A stepper motor turns a pump's roller carrier through this part. Heights count from the motor's mounting face.
- Shaft: 5 mm, 24 mm long, with a flat 2 mm from its axis over the last 15 mm.
- The front bearing's inner ring, 8.4 mm across, is flush with the mounting face, in a 9.5 mm hole. Only this ring may be touched.
- The carrier's back face must sit at 21 mm, and nothing else sets that height. It has a 19 mm seat, 1.5 mm deep, and four M3 clearance holes on a 13 mm circle, each in line with a roller.
- Four 22 mm rollers turn round this part on a 44.8 mm circle, centred at 17 mm height. A key can reach in only between two of them, at that height.
- Torque: up to 0.55 N m, both ways.
- Quantity: one a year.

The carrier's height has to come from the motor, and the bearing's inner ring may be touched, as it turns with the shaft. So the hub has a nose, 7.5 mm across and 13 mm long, that stops on that ring and clears the hole round it by 1 mm.

The body is 19 mm across, less 0.03 mm to enter the carrier's seat, and clears the rollers by 1.9 mm. It is 9.5 mm long, and its last 1.5 mm centres the carrier. The 5 mm bore runs through all 22.5 mm, which keeps the carrier square.

It is turned from aluminium, with nose, rim and bore in one chucking so that they share an axis. Four M3 threads take the carrier's screws; 0.55 N m puts about 21 N on each. An M3 set-screw hole enters from the side at 17 mm height, midway between two of those threads, where the key can reach it.

The model, in FreeCAD:

```python
"""Hub. Its bore alone guides the carrier onto the shaft, and its nose sets the carrier's height.

z = 0 is the body's back face, 13 mm above the motor's mounting face; Z points from the motor to the carrier.
"""

import math

import FreeCAD as App
import Part
from FreeCAD import Vector

M3 = 3
LEAD_IN = 0.3
FIT_PLAY = 0.03  # comes off the body, which enters the carrier's seat
CHEEK_T = 6
TRACK_T = 8
TRACK_Z = CHEEK_T
HUB_D = 19
HUB_CIRCLE = 13
HUB_SEAT = 1.5  # the hub's rim pilots in the carrier
HUB_T = TRACK_T + HUB_SEAT
HUB_NOSE_D = 7.5  # the nose stops on the inner ring of the motor's front bearing
SHAFT_D = 5
MOTOR_WEB = 7

nose_l = MOTOR_WEB + TRACK_Z
hub = Part.makeCylinder((HUB_D - FIT_PLAY) / 2, HUB_T)
hub = hub.fuse(Part.makeCylinder(HUB_NOSE_D / 2, nose_l, Vector(0, 0, -nose_l))).removeSplitter()
hub = hub.cut(Part.makeCylinder(SHAFT_D / 2, nose_l + HUB_T, Vector(0, 0, -nose_l)))


def is_root(edge):
    """The corner where the nose meets the body."""
    return abs(edge.Curve.Center.z) < 1e-4 and abs(edge.Curve.Radius - HUB_NOSE_D / 2) < 1e-4


rims = [e for e in hub.Edges if isinstance(e.Curve, Part.Circle) and not is_root(e)]
hub = hub.makeChamfer(LEAD_IN, rims)

holes = []
for i in range(4):
    angle = math.radians(45 + 90 * i)
    x = HUB_CIRCLE / 2 * math.cos(angle)
    y = HUB_CIRCLE / 2 * math.sin(angle)
    holes.append(Part.makeCylinder(M3 / 2, HUB_T + 2, Vector(x, y, -1)))
holes.append(Part.makeCylinder(M3 / 2, HUB_D / 2, Vector(HUB_D / 2, 0, TRACK_T / 2), Vector(-1, 0, 0)))
for hole in holes:
    hub = hub.cut(hole)

result = hub
Part.show(result)
```
